Two of these catches, one at each end, hold up a stack of microplates, and 2000 are needed a year. From the pivot axis, with x outward and z up, the stack rests at z 10; plate flanges end at x -4.7, plate bodies at x -6.35, and the catch must enter the 5.4 mm gap between a plate's flange and the skirt of its lid. A lift brings the next plate up until its lid is 1 mm below the stack, and then the catch opens. It turns on 3 mm pins that reach to 19 mm either side of its middle, inside a pocket 62 mm long, and a 3 mm spring pushes inward at z 7. The magazine's stop face is at z 4.3, outside the pivot, interrupted by a 10 mm boss at mid-length, and the shut position must be adjustable; the seat below is at z -4, open for 76 mm under the catch. A cam shaft at x 4.4, z -11 shows a flat 0.6 mm from its axis, or its 3.97 mm radius to open the catch. Each carries 25 N, also without power.

The stack must hold itself, so I put the blade inside the pivot: weight then turns the catch further shut. The blade is 0.8 mm thick for the 1 mm over a rising lid and ends at x -6.25, just clear of the longest body. It overhangs 3.35 mm over a length of 54 mm, so 25 N gives 84 / 5.8 = 14.5 MPa. The thin edge needs toughness against knocks more than strength, and 303 stainless machines well.

A heel reaches outward to x 8.9, with two M4 set screws that meet the stop face. They set the shut position with a gap of about 0.8 mm. The heel is notched at mid-length for the boss.

A 2.5 mm thick tail hangs down past the cam's axis, 0.4 mm clear of its flat. The cam's round side pushes it 3 mm, which swings the blade out by nearly as much. The blade also rises by about 1.4 mm, so the lift holds the stack 2.5 mm high while the catch closes, and then sets it down. It is milled from two sides; the pivot holes are drilled in a jig.

CAD program (CadQuery, mm):

```python
"""Dog: the catch at one end of a stack.

x is from the middle of the stack and z from the bench; the pivot axis is at x 68.6, z 162.
"""

import cadquery as cq

LONGEST_BODY = 124.5
SEAT_Z = 158
BOSS_Y, STUD_Z = 5, 169
DOG_X, DOG_Z, DOG_L, BLADE_T, STACK_Z = 68.6, 162, 54, 0.8, 172
BLADE_X = LONGEST_BODY / 2 + 0.1  # shut blades let every SBS plate sink between them
DOG_FACE = 65.7
HEEL_X = 77.5
HEEL_Z = 165.5
DOG_SPRING_X = 68
CAM_X = 73
CAM_Z = 151
CAM_FLAT = 0.6

tail, tip, low = CAM_X - CAM_FLAT - 0.4, CAM_Z - 3.5, SEAT_Z + 0.5

profile = [
    (BLADE_X, STACK_Z), (BLADE_X, STACK_Z - BLADE_T), (DOG_FACE, STACK_Z - BLADE_T), (DOG_FACE, low),
    (tail - 2.5, low), (tail - 2.5, tip), (tail, tip), (tail, low), (HEEL_X, low),
    (HEEL_X, HEEL_Z), (DOG_SPRING_X + 1, HEEL_Z), (DOG_SPRING_X + 1, STACK_Z),
]
body = cq.Workplane("XZ").polyline(profile).close().extrude(DOG_L / 2, both=True)

notch = (
    cq.Workplane("XY", origin=(tail, 0, low))
    .box(HEEL_X - tail, 2 * (BOSS_Y + 0.3), HEEL_Z - low, centered=(False, True, False))
)
end_hole = cq.Workplane("XZ", origin=(DOG_X, DOG_L / 2, DOG_Z)).circle(3.1 / 2).extrude(9)
spring_seat = cq.Workplane("YZ", origin=(DOG_SPRING_X + 1, 0, STUD_Z)).circle(3.5 / 2).extrude(-1)
screw_holes = (
    cq.Workplane("XY", origin=(74.1, 0, low))
    .pushPoints([(0, 17), (0, -17)])
    .circle(4 / 2)
    .extrude(HEEL_Z - low)
)

result = (
    body.cut(notch)
    .cut(end_hole)
    .cut(end_hole.mirror("XZ"))
    .cut(spring_seat)
    .cut(screw_holes)
)
```
